This link joins the shoulder and elbow drives of a desktop robot arm. Datum: the shoulder axis at z = 0, with y along it from the arm's centre plane. The elbow axis is parallel, at z = 200.
- Shoulder flange: face at y = 78.6, 47.96 mm spigot to y = 85.5, 3 mm radial dowel on +x at y = 80.6.
- Elbow flange: the same diameters, with face at 56.6, spigot to 63.5 and dowel at 58.6.
- At each, half clamps grip a rim of 57.4 × 2.8 mm on a 53 mm root. They end at y = 83.8 and 61.8.
- Elbow and forearm fold past: keep y below 65 free from z = 45 to 155.
- Supply wires run through, with a spare coil 40 mm across.
- Loads: 50 N m in the swing plane; 56 N from beyond the elbow, acting at y = 0.
- 50 a year, indoors.

Both necks face the centre plane and the space between them must stay free, so the link becomes a C. It leaves the shoulder neck outward, runs up at about y = 95 to 150, and comes back to the elbow.

The load at y = 0 twists this offset tube with about 56 N × 0.123 m = 7 N m. A closed section takes that well; an open channel would not. The tube is about 74 × 57 mm with walls of 3.5 to 4 mm, which leaves room for the wire coil. In the swing plane 50 N m gives about 5 MPa.

A hollow C cannot be milled in one piece, so it is sand cast in A356 on its side, round one core. The core's full width stops 4.5 mm behind each neck. From there a 42 mm print runs on through the neck, which holds the core in the mould and lets its sand out; boring to 48 mm takes off the last 3 mm all round.

The axes must be parallel, so both necks are machined in one set-up. Each gets its rim, a 48 mm bore and a slot for the dowel. The link's end faces behind the rims, at y = 84 and 62, are milled too, because the clamps clear them by only 0.2 mm. The rims' thickness is held to 0.03 mm, because the clamps can take up only little.

The part in build123d (millimetres):

```python
"""Upper arm."""

import functools
import math
from collections import namedtuple
from build123d import *

SHOULDER_HEIGHT = 243.5
UPPER_ARM = 200
FOREARM = 227.6
WRIST = 61.5
M3_CLEAR = 3.4
M3_HEAD_ROOM = 6
LEAD_IN = 0.5
Size = namedtuple("Size", "name stack brake reach cup pcd screw hole head_room grip")
LARGE, SMALL = Size("Large", 12, 15, 38, 43, 38, 4, 4.5, 7.5, 5), Size("Small", 8, 11, 26, 35.5, 40, 3, M3_CLEAR, M3_HEAD_ROOM, 5.7)
MEDIUM = LARGE._replace(name="Medium", stack=SMALL.stack, brake=SMALL.brake, reach=30)  # J3: the small motor, a flat reducer of the large size, and the large flange
NECK_L = 10
NECK_BORE = 48
NECK_ROOT_D = 53
NECK_WALL = 4.5
RIM_D = 57.4
RIM_FACE = 4.6
RIM_T = 2.8
KEY_SLOT = 3.06
KEY_SLOT_DEPTH = 3.8
TOOL_T = 10
ALONG_Y, DOWN = Rot(-90, 0, 0), Rot(180, 0, 0)
J1_SEAMS, J2_SEAMS, J3_SEAMS, J4_SEAMS, J5_SEAM, J6_SEAM, SEAM_GAP = (132.5, 171.5), (30, 53, 84), (41, 62), (-34, -85), 44, -42, 0.3
J1_SEAT, J2_SEAT, J3_SEAT = J1_SEAMS[1] - NECK_L - LARGE.reach, J2_SEAMS[2] - NECK_L - LARGE.reach, J3_SEAMS[1] - NECK_L - MEDIUM.reach
J4_SEAT, J5_SEAT, J5_MOTOR_SEAT = J4_SEAMS[1] + NECK_L + SMALL.reach, 37, 48
J6_SEAT = TOOL_T + SMALL.reach - WRIST
NECKS = [Pos(0, 0, J1_SEAT + LARGE.reach - SHOULDER_HEIGHT), Pos(0, J2_SEAT + LARGE.reach, 0) * ALONG_Y, Pos(0, J3_SEAT + MEDIUM.reach, UPPER_ARM) * ALONG_Y,
         Pos(0, 0, FOREARM + J4_SEAT - SMALL.reach) * DOWN, None, Pos(0, 0, TOOL_T) * DOWN]
SEAT_RING = 8
BAND_D = 78
PITCH_RING = 6.5
SHOULDER_END, FOREARM_END = J1_SEAMS[1] - SHOULDER_HEIGHT, FOREARM + J4_SEAMS[1]
SHOULDER_ROWS = [(39, SHOULDER_END, -39, SHOULDER_END, 39), (39, -64, -39, -62, 39), (36, -50, -39, -35, 39), (30, -43, -38, 2, 39), (28, -40, -30, 30, 39),
                 (28, -39, 0, 38, 39), (29, -39, 21, 39, 39), (J2_SEAMS[0], -39, J2_SEAMS[0], 39, 39)]
UPPER_ARM_ROWS = [(J2_SEAMS[2], 38.5, J2_SEAMS[2], -38.5, 38.5), (86, 38.5, 92, -38.5, 38.5), (90, 39, 116, -39, 38), (94, 43, 142, -20, 38), (95, 52, 150, 18, 37.5),
                  (96, 78, 152, 70, 36.5), (95, 122, 152, 130, 37), (93, 148, 148, 181, 37.5), (91, 158, 141, 223, 38), (84, 161, 112, 241, 38),
                  (71, 161.5, 79, 238.5, 38.5), (J3_SEAMS[1], 161.5, J3_SEAMS[1], 238.5, 38.5)]
FOREARM_ROWS = [(-37.8, FOREARM_END, 37.8, FOREARM_END, 37.8), (-37.8, 132, 37.8, 140, 37.8), (-40, 110, 50, 140, 38, 2.3, 2.6), (-41, 81, 66, 136, 39, 2.6, 3.5),
                (-31, 56, 77, 119, 40, 2.5, 3.6), (2, 56, 87, 101, 39.5, 2.8, 3.1), (34, 56, 87, 82, 38, 2.8, 2.4), (43, 50, 86, 54, 37.5, 2.8, 2.1),
                (43, 44, 87, 20, 37.5, 2.6, 2.1), (43, 40, 85, -19, 37.5, 2.2, 2.1), (43, 38, 69, -37.5, 37.5), (43.6, 37.5, 53, -37.5, 37.5),
                (J5_SEAM + SEAM_GAP, 37.5, J5_SEAM + SEAM_GAP, -37.5, 37.5)]
WRIST_ROWS = [(37.5, J6_SEAM, -37.5, J6_SEAM, 37.5), (37.5, -41, -37.5, -30, 37.5), (37.6, -39, -41, 8, 37.5, 2, 2.3), (38, -38, -40, 41, 37.5, 2, 2.3),
              (39, -37.6, 1, 45, 37.5, 2, 2.1), (41, -37.5, 30, 37.5, 37.5), (J5_SEAM - SEAM_GAP, -37.5, J5_SEAM - SEAM_GAP, 37.5, 37.5)]
ELBOW_UPRIGHT = [(39, J3_SEAMS[0], -39, J3_SEAMS[0], -39, 39), (39, 39, -39, 28, -39, 39), (39, 36, -42, -8, -41, 40, 2.1), (40, 34, -40, -50, -45, 38, 2.3),
                 (42, 33, 1, -50, -43, 36, 2.4), (45, 33, 38, -38, -27, 33, 2.2)]
ELBOW_ACROSS = [(48, -28, 71, 33, -36, 35), (49, -30, 115, 28, -39, 38), (49, -32, 128, 0, -39, 38.5), (49.2, -33, 124.8, -24, -37.8, 37.8),
                (49.2, J4_SEAMS[0], 124.8, J4_SEAMS[0], -37.8, 37.8)]
EVEN, FULL, MOUTH = (3.5, 3.5, 3.5), (4, 4, 3.5), (6, 6, 6)
WALLS = {"shoulder": (MOUTH, (3, 3, 3), (7, 4.5, 3.5), (8, 5, 3.5), FULL, EVEN, (3, 3, 3), MOUTH),
         "upper arm": (MOUTH, (3.5, 3.5, 3), EVEN, FULL, FULL, EVEN, EVEN, FULL, (3.5, 4, 3.5), EVEN, (3.5, 3.5, 3), MOUTH),
         "elbow": ((4, 4, 4), (4, 4, 4), (4.5, 4, 4), FULL, (5, 4, 4), (4, 4, 4), EVEN, (3.5, 3.5, 4), EVEN, EVEN, MOUTH),
         "forearm": (MOUTH, (4, 7, 3.5), (4, 9.5, 4), (3.5, 7.5, 3.5), (5.5, 4, 3.5), (7.5, 4.5, 3.5), (6.5, 4.5, 3), *[FULL] * 6),
         "wrist": (FULL,) * 7}


def around(diameter, angles):
    return [(diameter / 2 * math.cos(math.radians(a)), diameter / 2 * math.sin(math.radians(a))) for a in angles]


def chamfered(points):
    """A closed outline of (r, z) corners; a third number is the chamfer at that corner."""
    out = []
    for before, here, after in zip(points[-1:] + points[:-1], points, points[1:] + points[:1]):
        if len(here) == 2:
            out.append(here)
            continue
        for other in (before, after):
            share = here[2] / math.dist(here[:2], other[:2])
            out.append((here[0] + (other[0] - here[0]) * share, here[1] + (other[1] - here[1]) * share))
    return out


def half_section(points):
    return Plane.XZ * Face(Wire.make_polygon(chamfered(points)))


def flat_row(ay, az, by, bz, half, inner=2, outer=2):
    """A section as centre, two half axes and fullness (2 is an ellipse), for a link that is symmetric about x = 0."""
    return 0, (ay + by) / 2, (az + bz) / 2, 0, (ay - by) / 2, (az - bz) / 2, half, 0, 0, inner, outer


def upright_row(ax, ay, bx, by, z0, z1, outer=2):
    return (ax + bx) / 2, (ay + by) / 2, (z0 + z1) / 2, (ax - bx) / 2, (ay - by) / 2, 0, 0, 0, (z1 - z0) / 2, 2, outer


def across_row(ax, az, bx, bz, y0, y1):
    return (ax + bx) / 2, (y0 + y1) / 2, (az + bz) / 2, 0, (y1 - y0) / 2, 0, (bx - ax) / 2, 0, (bz - az) / 2, 2, 2


LINK_ROWS = {"shoulder": [flat_row(*r) for r in SHOULDER_ROWS], "upper arm": [flat_row(*r) for r in UPPER_ARM_ROWS],
             "elbow": [upright_row(*r) for r in ELBOW_UPRIGHT] + [across_row(*r) for r in ELBOW_ACROSS],
             "forearm": [flat_row(*r) for r in FOREARM_ROWS], "wrist": [flat_row(*r) for r in WRIST_ROWS]}
SECTION_POINTS, SECTION_STEP = 48, 4


def section_at(rows, t):
    """The outline at t (0 to 1) of the smooth body that the rows control, as a cubic B-spline does."""
    spans = len(rows) - 3
    knots, t = [0, 0, 0, *range(spans + 1), spans, spans, spans], t * spans
    first = min(int(t), spans - 1)
    mix = rows[first:first + 4]
    for level in (1, 2, 3):
        shares = [(t - knots[first + j + level]) / (knots[first + j + 4] - knots[first + j + level]) for j in range(4 - level)]
        mix = [[p + (q - p) * s for p, q in zip(a, b)] for a, b, s in zip(mix, mix[1:], shares)]
    row, points = mix[0], []
    for u, v in around(2, [360 * k / SECTION_POINTS for k in range(SECTION_POINTS)]):
        power = row[9] if u > 0 else row[10]
        points.append(Vector(row[:3]) + (Vector(row[3:6]) * u + Vector(row[6:9]) * v) / (abs(u) ** power + abs(v) ** power) ** (1 / power))
    return points


def inset(row, inner, outer, flank):
    centre, across, side = Vector(row[:3]), Vector(row[3:6]), Vector(row[6:9])
    return (*(centre + across.normalized() * (outer - inner) / 2), *(across - across.normalized() * (inner + outer) / 2), *(side - side.normalized() * flank), *row[9:])


def outlines(link, walls=0):
    """Outlines at even steps along a link, inside its skin by one wall, or by walls given row by row."""
    rows, fine = LINK_ROWS[link], 100
    rows = [inset(row, *(walls[k] if isinstance(walls, tuple) else [walls] * 3)) for k, row in enumerate(rows)]
    rings, run = [section_at(rows, k / fine) for k in range(fine + 1)], [0]
    for a, b in zip(rings, rings[1:]):
        run.append(run[-1] + sum((q - p).length for p, q in zip(a, b)) / SECTION_POINTS)
    count, out = round(run[-1] / SECTION_STEP), []
    for step in range(count + 1):
        s = run[-1] * step / count
        k = min(sum(r <= s for r in run) - 1, fine - 1)
        out.append(section_at(rows, min((k + (s - run[k]) / (run[k + 1] - run[k])) / fine, 1)))
    return out


def through(rings, tolerance):
    """One smooth face through closed rings of points."""
    return Face.make_surface_from_array_of_points([ring + ring[:1] for ring in rings], tol=tolerance, min_deg=3, max_deg=5)


def rims(face):
    return [Wire([edge]) for edge in face.edges() if (edge @ 0 - edge @ 1).length < 1e-5]


@functools.cache
def skin(link, walls=0):
    """A link's outer body, lofted through its outlines; with walls, the room inside it."""
    side = through(outlines(link, walls), 0.05)
    return Solid(Shell([side, *map(Face, rims(side))]))


def slab(x=(-200, 200), y=(-200, 200), z=(-300, 300)):
    return Solid.make_box(x[1] - x[0], y[1] - y[0], z[1] - z[0], Plane((x[0], y[0], z[0])))


def neck(joint):
    """A link's end: the rim that the clamps grip, and the root behind it."""
    with BuildPart() as stub:
        revolve(half_section([(0, RIM_FACE), (RIM_D / 2, RIM_FACE), (RIM_D / 2, RIM_FACE + RIM_T), (NECK_ROOT_D / 2, RIM_FACE + RIM_T), (NECK_ROOT_D / 2, NECK_L), (0, NECK_L)]), Axis.Z)
    return NECKS[joint] * stub.part


def neck_bore(joint):
    """What is cut for an output flange: the bore for its spigot, and the slot for its dowel."""
    mouth, end = NECK_BORE / 2 + LEAD_IN, NECK_L + NECK_WALL + 1
    with BuildPart() as room:
        revolve(half_section([(0, 0), (mouth, 0), (mouth, RIM_FACE), (NECK_BORE / 2, RIM_FACE + LEAD_IN), (NECK_BORE / 2, end), (0, end)]), Axis.Z)
        add(slab((0, RIM_D), (-KEY_SLOT / 2, KEY_SLOT / 2), (0, RIM_FACE + KEY_SLOT_DEPTH)))
    return NECKS[joint] * room.part


@functools.cache
def link_room(link):
    """The cored hollow, which stops short of the rings that take a cartridge's screws, and of the walls behind the necks"""
    rings = {"shoulder": [slab(z=(-100, SHOULDER_END + NECK_WALL)), slab(y=(J2_SEAT - SEAT_RING, 60), z=(-BAND_D / 2, 60))],
             "upper arm": [slab(y=(0, J2_SEAMS[2] + NECK_WALL), z=(-60, 60)), slab(y=(0, J3_SEAMS[1] + NECK_WALL))],
             "elbow": [slab(x=(-60, 39), y=(J3_SEAT - SEAT_RING, 60))], "forearm": [slab(y=(J5_MOTOR_SEAT - SEAT_RING, 120)), slab(z=(FOREARM_END - NECK_WALL, 200))],
             "wrist": [slab(z=(-60, J6_SEAT + SEAT_RING)), slab(y=(J5_SEAT - PITCH_RING, 60))]}
    with BuildPart() as room:
        add(skin(link, WALLS[link]))
        for ring in rings[link]:
            add(ring, mode=Mode.SUBTRACT)
    return room.part


with BuildPart() as arm:
    add([skin("upper arm"), neck(1), neck(2)])
    add(link_room("upper arm"), mode=Mode.SUBTRACT)
    add([neck_bore(1), neck_bore(2)], mode=Mode.SUBTRACT)

result = arm.part
```
